To find its home position, our grinder's turntable carries a steel screw head past an inductive sensor. We need the holder for that sensor, 60 a year.

It hangs under the machine's bed from a machined pad, 24 mm radially by 54 mm across, centred 133 mm from the turntable's axis. Heights count down from this pad.

The sensor is a threaded barrel, M8 × 1 and 40 mm long, with a lock nut 13 mm across flats. It lies 11 mm below the pad and points at the axis, with its face at radius 108. The target passes 1.5 mm in front of it, and that gap must be adjustable.

Just below runs the drive pulley: its top is 17 mm below the pad, and with its belt it reaches radius 117. The holder must stay clear of both. It carries only the sensor, 16 g, and its lead. Dry, at room temperature.

The holder only has to keep a light sensor in place, so a small block will do: 14 × 44 × 20 mm, milled from 6061 and left bare.

The sensor screws through the 14 mm thickness. With a pitch of 1 mm, one turn moves its face by 1 mm, which sets the gap to the target; the lock nut then tightens against the block's outer side. A plain hole would need a second nut, and both would have to be turned for each setting.

The block's inner side is at radius 126, 9 mm outside the belt. Only the sensor reaches in over the pulley, and its barrel passes 2 mm above it.

Two M4 screws go up into the bed, 14 mm to either side of the sensor, so they miss its thread. Their heads are sunk 8 mm into the underside and don't stand out toward the drive. The height of 20 mm leaves 5 mm of metal under the sensor's thread.

The model, in OpenSCAD:

```openscad
// Sensor block, as it sits in the machine: the turntable's axis is x = y = 0,
// and z counts up from the floor, with the bed's pad at z = 370.

$fn = 96;

eps = 0.01;

function span(size, middle = 0) = [middle - size / 2, middle + size / 2];

M4_CLEAR = 4.5;
M4_COUNTERBORE = 8;
PAD_H = 6;
SENSOR_M = 8;
BED_FLOOR = [376, 404];
INDEX_BELT_Z = [329, 349];
INDEX_PAD_Z = BED_FLOOR[0] - PAD_H;
INDEX_PULLEY_Z = span(28, (INDEX_BELT_Z[0] + INDEX_BELT_Z[1]) / 2);
INDEX_SENSOR_Z = INDEX_PULLEY_Z[1] + 6;
SENSOR_BLOCK_X = [-140, -126];
SENSOR_BLOCK_W = 44;
SENSOR_BLOCK_H = 20;
SENSOR_BLOCK_R = 2;
SENSOR_BLOCK_GRIP = 12;  // from the head's seat to the start of the thread
SENSOR_BLOCK_SINK = SENSOR_BLOCK_H - SENSOR_BLOCK_GRIP;  // depth of the counterbore
SENSOR_BLOCK_SCREWS_Y = span(28);

block_l = SENSOR_BLOCK_X[1] - SENSOR_BLOCK_X[0];
block_x = (SENSOR_BLOCK_X[0] + SENSOR_BLOCK_X[1]) / 2;
block_z = INDEX_PAD_Z - SENSOR_BLOCK_H;

module block() {
    translate([block_x, 0, block_z])
        linear_extrude(SENSOR_BLOCK_H)
            offset(r = SENSOR_BLOCK_R)
                offset(delta = -SENSOR_BLOCK_R)
                    square([block_l, SENSOR_BLOCK_W], center = true);
}

module sensor_seat() {
    translate([SENSOR_BLOCK_X[0] - eps, 0, INDEX_SENSOR_Z])
        rotate([0, 90, 0])
            cylinder(d = SENSOR_M, h = block_l + 2 * eps);
}

// Clearance hole and counterbore, whose mouth is at the bottom.
module drill() {
    translate([0, 0, -eps]) {
        cylinder(d = M4_CLEAR, h = SENSOR_BLOCK_H + 2 * eps);
        cylinder(d = M4_COUNTERBORE, h = SENSOR_BLOCK_SINK + eps);
    }
}

difference() {
    block();
    sensor_seat();
    for (y = SENSOR_BLOCK_SCREWS_Y)
        translate([block_x, y, block_z])
            drill();
}
```
